The upper side of a plug-in starter drawer guides a locking bolt into the cabinet and carries a turning latch. Measure x inward from its outer face, y from the hinge end and z forward from the back pan, in mm. The pan has M4 threads at x 9, y 15, 65, 322 and 372; an end rail, its outer face at y 385.5, has M4 threads at x 10.5, z 148 and 162; the door closes at z 177. The bolt, 12 × 3 mm, is centred on y 161, z 164.5; its tip travels from x 7.5 to 18.5 mm outside, it must stay level within 0.5 mm, and its wider rear part passes on the side beyond y 167. The latch turns 90° about an M5 screw at x 16, y 188, with its underside at z 163.5; its tongue is 18 mm wide and 26 mm long and swings out past the plate, where it holds a 100 N forward pull. Indoor use, 2,000 a year.

Bolt and latch both work through this plate, so I let one sheet set both heights. It is 1.5 mm galvanised DX51D, turret punched and folded, which needs no paint. Three 15 mm lips stiffen it; two of them take the screws to pan and rail.

The bolt's slot is 14 × 5 mm, 1 mm clear on each side. A slot alone would let the bolt tilt, so a tab folds over from the front edge and down again, with its far face 22 mm inside the outer face. Its 4 mm fork holds the 3 mm bolt within 0.5 mm either way, and still does so when the tip is drawn back to x 7.5. The fork is open toward y 167, where the bolt's wider part passes.

A second tab, 28 mm wide, folds in at z 163.5 as the latch's seat. The notch in front of it lets the tongue swing out, and its edge at y 179 stops the tongue square.

The part in CadQuery (millimetres):

```python
"""Top plate."""

import cadquery as cq

T, R = 1.5, 1.5  # thickness, inside bend radius
HEAVY_T = 2
LOCK_T = 3
BEND = R + T
CLEAR_4 = 4.5
CLEAR_5 = 5.5
TOP_X = -128
FRAME_L = 387
PAN_Z = 50
PLATE_H, LIP, LIP_SCREW = 174, 15, 9
LIP_CHAMFER = (11, 20)
LIP_HOLES = {18: 5, 100: 6}  # height: diameter
PAN_SCREW_Y = (15, 65, FRAME_L - 65, FRAME_L - 15)
WALL_SCREW_X, WALL_SCREW_Z = 10.5, (148, 162)
RELIEF = 2
PLATFORM_Y = 29
PLATFORM_L = 115
PLATFORM_H = 80
BREAKER = (152, 105, 86)
BREAKER_AT = cq.Vector(-19, PLATFORM_Y + PLATFORM_L / 2, PAN_Z + PLATFORM_H)
BREAKER_TOP = BREAKER_AT.z + BREAKER[2]
HANDLE_AT = cq.Vector(-19, 100, BREAKER_TOP)  # at OFF
BOLT_NEAR = 55
BOLT_FAR = 72.5
BOLT_TIP_W = 12
BOLT_PLAY = 1
KEEPER_REACH, KEEPER_W, KEEPER_JAW, KEEPER_PLAY = 22, 20, 5, 0.5  # a forked tab of the top plate holds the bolt level with its slot over the whole stroke
LATCH_TAIL = 14.5
LATCH_W = 18
LATCH_AT = cq.Vector(TOP_X + T + LATCH_TAIL, HANDLE_AT.y + BOLT_FAR + BOLT_PLAY + LATCH_TAIL, BREAKER_TOP - (LOCK_T + HEAVY_T) / 2)
SEAT_L, SEAT_Y = 26, (-LATCH_W / 2, 23)  # its seat is folded in from the top plate


def block(x, y, z):
    """Box between the low and high limits on each axis."""
    return cq.Workplane("XY", origin=(x[0], y[0], z[0])).box(x[1] - x[0], y[1] - y[0], z[1] - z[0], centered=False)


def folded(outside, inside, bends):
    """Bent sheet: a block rounded at its bends, less the room inside it."""
    room = block(*inside).edges(bends).fillet(R)
    return block(*outside).edges(bends).fillet(BEND).cut(room)


def flanged_plate():
    """The outer face lies on x = 0; three lips turn inward."""
    height, length = (BEND, PLATE_H), (BEND, FRAME_L - BEND)
    plate = folded(
        ((0, LIP), (0, FRAME_L), height),
        ((T, LIP), (T, FRAME_L - T), height),
        "|Z and <X",
    ).union(folded(
        ((0, LIP), length, (0, LIP)),
        ((T, LIP), length, (T, LIP)),
        "|Y and <X and <Z",
    ))
    corner = [(LIP, PLATE_H), (LIP - LIP_CHAMFER[0], PLATE_H), (LIP, PLATE_H - LIP_CHAMFER[1])]
    plate = plate.cut(cq.Workplane("XZ").polyline(corner).close().extrude(-T))
    for z, d in LIP_HOLES.items():
        plate = plate.cut(cq.Workplane("XZ").center(LIP_SCREW, z).circle(d / 2).extrude(-T))
    wall_screws = (
        cq.Workplane("XZ", origin=(0, FRAME_L, 0))
        .pushPoints([(WALL_SCREW_X, z) for z in WALL_SCREW_Z])
        .circle(CLEAR_4 / 2)
        .extrude(T)
    )
    pan_screws = (
        cq.Workplane("XY")
        .pushPoints([(LIP_SCREW, y) for y in PAN_SCREW_Y])
        .circle(CLEAR_4 / 2)
        .extrude(T)
    )
    return plate.cut(wall_screws).cut(pan_screws)


seat, (y0, y1) = LATCH_AT.z - PAN_Z, [LATCH_AT.y + y for y in SEAT_Y]
flank, level = HANDLE_AT.y + BOLT_NEAR + BOLT_TIP_W, BREAKER_TOP - LOCK_T / 2 - PAN_Z
top, gap = PLATE_H + BEND, LOCK_T + 2 * KEEPER_PLAY

plate = flanged_plate()

# the latch's tongue swings through this notch, whose edge is its stop
plate = plate.cut(block((0, T), (y0, y1), (seat - BEND - T, PLATE_H + LIP)))

seat_y = (y0 + RELIEF, y1 - RELIEF)
plate = plate.union(folded(
    ((0, SEAT_L), seat_y, (seat - LIP, seat)),
    ((T, SEAT_L), seat_y, (seat - LIP, seat - T)),
    "|Y and <X and >Z",
))
plate = plate.cut(
    cq.Workplane("XY", origin=(LATCH_AT.x - TOP_X, LATCH_AT.y, seat)).circle(CLEAR_5 / 2).extrude(-T)
)

keeper_y, jaw = (flank - KEEPER_W, flank), level - gap / 2 - KEEPER_JAW
plate = plate.union(folded(
    ((0, KEEPER_REACH), keeper_y, (jaw, top)),
    ((T, KEEPER_REACH - T), keeper_y, (jaw, top - T)),
    "|Y and >Z",
))
# the fork is open to the side where the bolt's shoulder and the latch's tail pass
plate = plate.cut(block(
    (KEEPER_REACH - T, KEEPER_REACH),
    (flank - BOLT_TIP_W - BOLT_PLAY, flank),
    (level - gap / 2, level + gap / 2),
))

# the unit bolt's slot
plate = plate.cut(
    cq.Workplane("YZ")
    .center(flank - BOLT_TIP_W / 2, level)
    .rect(BOLT_TIP_W + 2 * BOLT_PLAY, LOCK_T + 2 * BOLT_PLAY)
    .extrude(T)
)

result = plate
```
